This partition separates a soft starter's mains half from its controls. Datum: middle of the cabinet plate, X right, Y up, Z outwards, mm.

Base: towers for 3.5 mm screws at (±68, ±96), tops Z 116; also ribs at (±80, -25), (±80, 11).

Power board, front Z 88.6: phases at X 0 and ±50, relays up to Z 113.8, leaving strips free at X -27.5 and 22.5, Y -25 and 11.

Control board, back Z 123: 2.9 x 9.5 screws at (-62, 0), (-62, ±50), (8, -46), (70, -46), (54, 24). Plugs are pushed into it.

Front housing: inside 165 x 222; 3.5 x 16 mm screws at (28, 80), (36, -80), heads on Z 130, seat Z 127.8; slots 3 wide from Z 106 in both ends, at X -52 and 50; a cable duct through the top end, X -81.5 to -70, Z 110 to 147.

Terminal blocks: inside both ends from Y ±108 outwards, X -25 to 25, Z 100 to 123.

A ribbon plug passes at (-25, -68).

480 V; no screw may reach the mains side. 20,000 a year.

A 2 mm plate, 164 x 214 mm, lies on the base's towers and ribs and clears the relays by 116 - 113.8 = 2.2 mm. The control board's bosses hang lower, to Z 111.9, which is 1.9 mm below the relays' tops, so no relay may stand under one. Apart from the screw holes, its one opening is the ribbon's slot, 32 x 20 mm.

The bosses for the control board are blind. Their bores end at Z 113.4 with 1.5 mm of plastic behind, so a screw cannot come out among the mains parts.

Two ribs hang between the phases, down to 3 mm above the power board. Two more run across, 11 mm deep, and stiffen the plate against the push on the plugs. All four use the strips that the relays leave free.

Four hooked arms hold the front housing in its own slots. Each is 9.7 mm long and 1.3 mm thick and bends about 0.55 mm, a strain of 3 x 1.3 x 0.55 / (2 x 9.7²) = 1.1 %. PC-ABS takes that easily, and the V0 grade suits a wall beside mains parts. It is injection moulded, and the mould opens without slides.

CAD program (build123d, mm):

```python
"""Partition."""

from math import radians, tan
from build123d import *

WIDTH = 170
DEPTH = 152
END = 113.5
DRAFT = 0.5
BOSS_D = 8
PILOT = 2.8
WALL = 2.2
SCREW_SEAT = 130
COLUMN_R = 12
FRAME_Y = 106
VENT_PITCH = 6
END_VENTS, END_VENT_ROWS = [-64 + VENT_PITCH * i for i in range(25)], [(106, 126), (130, 149)]
DUCT_X = (-81.5, -70)
DUCT_Z = (110, 147)
HOUSING_SCREWS = [(28, 80), (36, -80)]
SINK_Z = 45
MODULE_H = 30
BAR_T = 2
BAR_LOW = SINK_Z + MODULE_H
BOARD_T = 1.6
POST_H = 10
POWER_Z, PARTITION_Z, PARTITION_T, CONTROL_Z = BAR_LOW + BAR_T + POST_H, 116, 2, 123
POWER_TOP = POWER_Z + BOARD_T
RIBBON_X, BOARD_EDGE = -25, -60
POWER_BOARD = ((-76, 76), (BOARD_EDGE, 58))
PARTITION_SCREWS = [(x, y) for x in (-68, 68) for y in (-96, 96)]
HEADER_SCREWS = [(-62, 50), (-62, -50)]
CONTROL_SCREWS = [(-62, 0), (8, -46), (70, -46), (54, 24), *HEADER_SCREWS]
SNAPS, SNAP_Y, SNAP_Z, BARB_W = [END_VENTS[2], END_VENTS[19]], 110.9, END_VENT_ROWS[0][0] + 0.3, 2.2
BARRIERS = (-27.5, 22.5)
BOARD_PILOT = 2.3
PILOT_FLOOR = 113.4
CROSS_RIBS = (-25, 11)
CUT = Mode.SUBTRACT
ENDS = [Rot(0, 0, 0), Rot(0, 0, 180)]


def span(size, middle=0):
    return middle - size / 2, middle + size / 2


def pad(x, y, z, r=0, draft=DRAFT, on=Plane.XY, mode=Mode.ADD):
    """A rectangle drawn at z[0] and extruded to z[1], narrowing by the draft."""
    with BuildPart(mode=Mode.PRIVATE) as feature:
        with BuildSketch() as sketch:
            Rectangle(x[1] - x[0], y[1] - y[0])
            if r:
                fillet(sketch.vertices(), r)
        extrude(amount=abs(z[1] - z[0]), taper=draft)
    add(on.location * Location((sum(x) / 2, sum(y) / 2, z[0]), (180 * (z[1] < z[0]), 0, 0)) * feature.part, mode=mode)


def block(x, y, z, r=0, on=Plane.XY, mode=Mode.ADD):
    pad(x, y, z, r, 0, on, mode)


def peg(d, z, draft=0, on=Plane.XY, mode=Mode.ADD):
    """A circle drawn at z[0] and extruded to z[1], narrowing by the draft."""
    height = abs(z[1] - z[0])
    solid = Solid.make_cone(d / 2, d / 2 - height * tan(radians(draft)), height) if draft else Solid.make_cylinder(d / 2, height)
    add(on.location * Location((0, 0, z[0]), (180 * (z[1] < z[0]), 0, 0)) * solid, mode=mode)


def prism(corners, on, limits, mode=Mode.ADD):
    """An outline of corners (u, v) or (u, v, radius), extruded between two offsets of a plane."""
    with BuildPart(mode=Mode.PRIVATE) as feature:
        with BuildSketch(on.offset(limits[0])) as sketch:
            Polygon(*[c[:2] for c in corners], align=None)
            for u, v, radius in (c for c in corners if len(c) == 3):
                fillet(sketch.vertices().sort_by_distance((u, v))[0], radius)
        extrude(amount=limits[1] - limits[0], dir=on.z_dir)
    add(feature.part, mode=mode)


def holes(places, d, z):
    with Locations(*places):
        peg(d, z, mode=CUT)


def barb(face, root, tip, ramp=0):
    """Outline of a snap's barb on the face of an arm that runs from root to tip. With a ramp it lets go at a pull."""
    run, crest = root - tip, tip - ramp
    return [(face - 0.5, tip), (face + 0.9, crest), (face + 0.9, crest + 0.06 * run), (face + 0.1, tip + 0.4 * run), (face, root), (face - 0.5, root)]


top, duct = PARTITION_Z + PARTITION_T, (DUCT_X[0], DUCT_X[1] + 1)
with BuildPart() as partition:
    block(span(WIDTH - 2 * WALL - 1.6), span(2 * (END - 6.5)), (PARTITION_Z, top), r=3)
    block(span(32, RIBBON_X), (BOARD_EDGE - 18, BOARD_EDGE + 2), (PARTITION_Z, top), r=2, mode=CUT)
    holes(PARTITION_SCREWS, 4, (PARTITION_Z, top))
    with Locations(*[(x, 0) for x in BARRIERS]):
        pad(span(1.6), (-34, 46), (PARTITION_Z, POWER_TOP + 3))
    with Locations(*[(0, y) for y in CROSS_RIBS]):
        pad(POWER_BOARD[0], span(1.4), (PARTITION_Z, PARTITION_Z - 11))
    # Under the cable duct: a finger guard, and an apron that shuts off the mains room
    pad(duct, span(1.6, FRAME_Y - 3), (top, DEPTH - COLUMN_R))
    block(duct, (FRAME_Y - 3, SNAP_Y), (PARTITION_Z, top))
    pad(duct, (SNAP_Y - 1.4, SNAP_Y), (PARTITION_Z, DUCT_Z[0] - 2))
    for places, d, pilot, seat in ((CONTROL_SCREWS, 6.5, BOARD_PILOT, CONTROL_Z), (HOUSING_SCREWS, BOSS_D, PILOT, SCREW_SEAT - WALL)):
        with Locations(*places):
            peg(d, (top, seat), DRAFT)
            peg(d, (PARTITION_Z, PILOT_FLOOR - 1.5), DRAFT)
            peg(pilot, (seat, PILOT_FLOOR), DRAFT, mode=CUT)
    with Locations(*[(x, 0) for x in SNAPS]), Locations(*ENDS):  # arms that catch in the housing's vent slots
        block(span(8), (FRAME_Y, SNAP_Y), (PARTITION_Z, top))
        pad(span(8), (SNAP_Y - 1.3, SNAP_Y), (PARTITION_Z, SNAP_Z))
        prism(barb(SNAP_Y, PARTITION_Z, SNAP_Z), Plane.YZ, span(BARB_W))

result = partition.part
```
